- Fixed axle of a friction hinge. Two arms turn on it and carry a splash cover.
- Measured along the axis from the shaft's middle.
- Housing: two bosses, 6.5 mm across with 2.4 mm bores, at ±15 mm. They face down, 3.5 mm above the axis. The shaft must not turn on them.
- Arms: 16 mm wide, bore 5.1 mm, middles at ±29 mm.
- On each side, from the middle outward: washer, arm, washer, coil spring, washer. Washers are 1 mm thick with a 5.3 mm bore; the spring is 10 mm long when fitted.
- The spring squeezes the stack with 110 N, and the shaft must hold it at both ends.
- When someone pushes the open cover against its stop, each arm presses down on the shaft with 150 N.
- Indoors, behind the wall, 4 to 45 °C.
- 1,500 a year.

The middle must stay still while both ends serve as bearings. Hexagon bar does this with little work: a flat of the 7 mm bar lies on the two bosses and keeps the shaft from turning, and only the ends are turned.

- **Shoulders** at ±20 mm: the first washer rests there, which puts the arms' middles at ±29 mm.
- **Journals** are 4.9 mm, 0.2 mm under the arms' bores.
- **Grooves,** 3.2 mm in diameter, take a snap-on clip outside the last washer, 49 mm from the middle. The core carries the spring with 110 / 8 = 14 MPa. The shaft runs on to 52 mm, so 2.4 mm of metal backs each clip.
- **Cross holes** of 3.2 mm at ±15 mm pass the 2.9 mm screws into the bosses. They are the weakest place: 150 N x 14 mm = 2,100 N mm on 15 mm³ gives 139 MPa. 6061-T6 yields at about 240 MPa or more, so steel is not needed.

The ends are chamfered 0.5 mm, so that washers and arms slip on easily.

CAD program (CadQuery, mm):

```python
"""Hinge shaft. Along z, with a journal at each end."""

import math

import cadquery as cq

PIVOT_D = 5
SHAFT_AF = 7
ARM_PITCH = 58
ARM_W = 16
SHAFT_SCREWS = (-15, 15)
HINGE_SPRING = dict(wire=1.4, outer=8.2, active_coils=3, free_length=12.8, fitted_length=10)  # 110 N on each arm: 400 N mm of drag against the cover's 330
WASHER_T, E_CLIP = 1, (3.2, 7, 0.6)  # the clip's groove, outside and thickness

SHAFT_SHOULDER, JOURNAL_D = (ARM_PITCH - ARM_W) / 2 - WASHER_T, PIVOT_D - 0.1
SPRING_AT = (ARM_PITCH + ARM_W) / 2 + WASHER_T  # on each journal: washer, arm, washer, spring, washer, clip
E_CLIP_AT = SPRING_AT + HINGE_SPRING["fitted_length"] + WASHER_T
E_GROOVE_END, E_GROOVE_W, SHAFT_L = E_CLIP_AT + E_CLIP[2], 0.65, 2 * E_CLIP_AT + 6

journals = (
    cq.Workplane("XY")
    .circle(JOURNAL_D / 2)
    .extrude(SHAFT_L / 2, both=True)
    .faces("<Z or >Z")
    .edges()
    .chamfer(0.5)
)
screw_holes = (
    cq.Workplane("XZ")
    .pushPoints([(0, z) for z in SHAFT_SCREWS])
    .circle(3.2 / 2)
    .extrude(SHAFT_AF, both=True)
)
shaft = (
    cq.Workplane("XY")
    .polygon(6, SHAFT_AF / math.cos(math.pi / 6))
    .extrude(SHAFT_SHOULDER, both=True)
    .union(journals)
    .cut(screw_holes)
)
for k in (-1, 1):
    groove = (
        cq.Workplane("XY", origin=(0, 0, k * E_GROOVE_END))
        .circle(PIVOT_D / 2)
        .circle(E_CLIP[0] / 2)
        .extrude(-k * E_GROOVE_W)
    )
    shaft = shaft.cut(groove)

result = shaft
```
